Flat-topped boxes of up to 5 kg are picked up by one soft cup at the end of a robot's vacuum gripper. It is pushed by hand onto a metal nipple: below an 18 mm wide flange comes a stem 8 mm across and 7 mm long, then a barb 13 mm across and 5 mm long, with the air passage through its middle. The pump draws to 0.8 bar below the room's pressure, and a quick start at 1 g pulls with about 100 N. Box tops may be slightly tilted or uneven. The cup is a wearing part, changed without tools, and 3,000 a year go out with new machines.

A tilted or dented lid needs a cup that gives way before it seals, so I choose a bellows of one and a half folds, 31 mm high, moulded in silicone. The walls are about 1.5 mm thick, soft enough to fold, and narrow to a rounded 47 mm waist between the folds.

The lip is 60 mm across and seals from 58 mm inward. That gives 2,642 mm² x 0.08 N/mm² = 211 N. It holds 49 N at rest 4.3 times over, and is twice the 100 N of a 1 g start. A 40 mm lip, sealing from 38 mm inward, would give only 1,134 mm² x 0.08 N/mm² = 91 N: enough at rest, but 9 N short in a quick start, where it could drop a full box.

The neck is a thick collar, 7 mm long, with a 7.6 mm hole that grips the 8 mm stem. Below it the inside widens to clear the barb, which then holds the collar from beneath. Silicone stretches over the 13 mm barb and springs back, so no clip is needed.

The part in CadQuery (millimetres):

```python
"""Suction cup."""

import cadquery as cq


class NIPPLE:
    stem_r = 4
    barb_r = 6.5
    stem = 7


class CUP:
    r = 30
    neck_r = 9
    waist_r = 23
    height = 31
    wall = 1.5


def half_section(points):
    """Half section through (radius, z) points; a third number rounds that corner."""
    outline = [p[:2] for p in points]
    section = cq.Sketch().polygon(outline + outline[:1])
    for r, z, size in (p for p in points if len(p) == 3):
        corner = cq.selectors.NearestToPointSelector((r, z, 0))
        section = section.reset().vertices(corner).fillet(size)
    return section.reset()


def turned(points):
    return cq.Workplane("XZ").placeSketch(half_section(points)).revolve(360, (0, 0, 0), (0, 1, 0))


def cup_profile():
    """A bellows cup of one and a half folds, from the end of its neck downward."""
    r, waist, w, lip = CUP.r, CUP.waist_r, CUP.wall, -CUP.height
    return [
        (NIPPLE.stem_r - 0.2, 0),
        (CUP.neck_r, 0, 1),
        (CUP.neck_r + 0.5, -8, 3),
        (r + 0.8, -18, 1.8),
        (waist, -24, 0.8),
        (r, lip + 1),
        (r, lip),
        (r - 1, lip),
        (waist - 1.5 * w, -24, 2),
        (r + 0.8 - 1.9 * w, -18.3, 0.5),
        (NIPPLE.barb_r + 1, -9),
        (NIPPLE.barb_r + 0.3, -NIPPLE.stem),
        (NIPPLE.stem_r - 0.2, -NIPPLE.stem),
    ]


points = cup_profile()

result = turned(points)
```
